A hardened M8 × 1.25 screw tilts the polar axis of a telescope mount by driving this nut, which must turn freely in a 13 mm bore through a fork 40 mm wide with a 17 mm gap, the screw crossing at mid-width. The load is up to 1.74 kN either way, and at the steep end of travel the screw's tip, with a 0.8 mm chamfer, reaches only 2.9 mm past the bore's centre. Fixed plates pass close to both sides of the fork, so nothing may stand out of it; the nut works greased, outdoors, and 300 are made a year.

The bore and the screw settle the diameter and the thread, which leaves length and material. I make it 39 mm long, so each end stays 0.5 mm inside the fork and about 11 mm bears in each arm: 1740 / (13 × 22) = 6 MPa. The diameter is 12.95 mm, which lets it turn as the screw changes its slope. Bending is the tight point: beside the thread it reaches 870 × 12 / 38 = 275 MPa, close to drawn brass's yield, so it is to be tested.

At the steep end only 7.2 mm of full thread is engaged, nearly six turns: at the sides of the thread the round nut reaches just 5.1 mm from its centre, and the screw's tip adds 2.1 mm. With 15.5 mm² of flank a turn, that is about 19.5 MPa, which greased brass takes at hand speed. Brass C360 also makes this the piece that wears, and it is cheaper to replace than the screw.

It is turned from bar with 0.5 mm chamfers, then drilled and tapped across.

The model, in CadQuery:

```python
"""Barrel nut."""

import cadquery as cq

PLAY = 0.05
EDGE = 0.5
CHEEK_GAP = 46
FRICTION_T = 3
NUT_D = 13
SCREW_D = 8
BLOCK_W = CHEEK_GAP - 2 * FRICTION_T

end = BLOCK_W / 2 - EDGE
nut = (
    cq.Workplane("XY")
    .cylinder(2 * end, (NUT_D - PLAY) / 2)
    .faces("|Z")
    .edges()
    .chamfer(EDGE)
)
screw_hole = cq.Workplane("YZ").circle(SCREW_D / 2).extrude(NUT_D, both=True)

result = nut.cut(screw_hole)
```
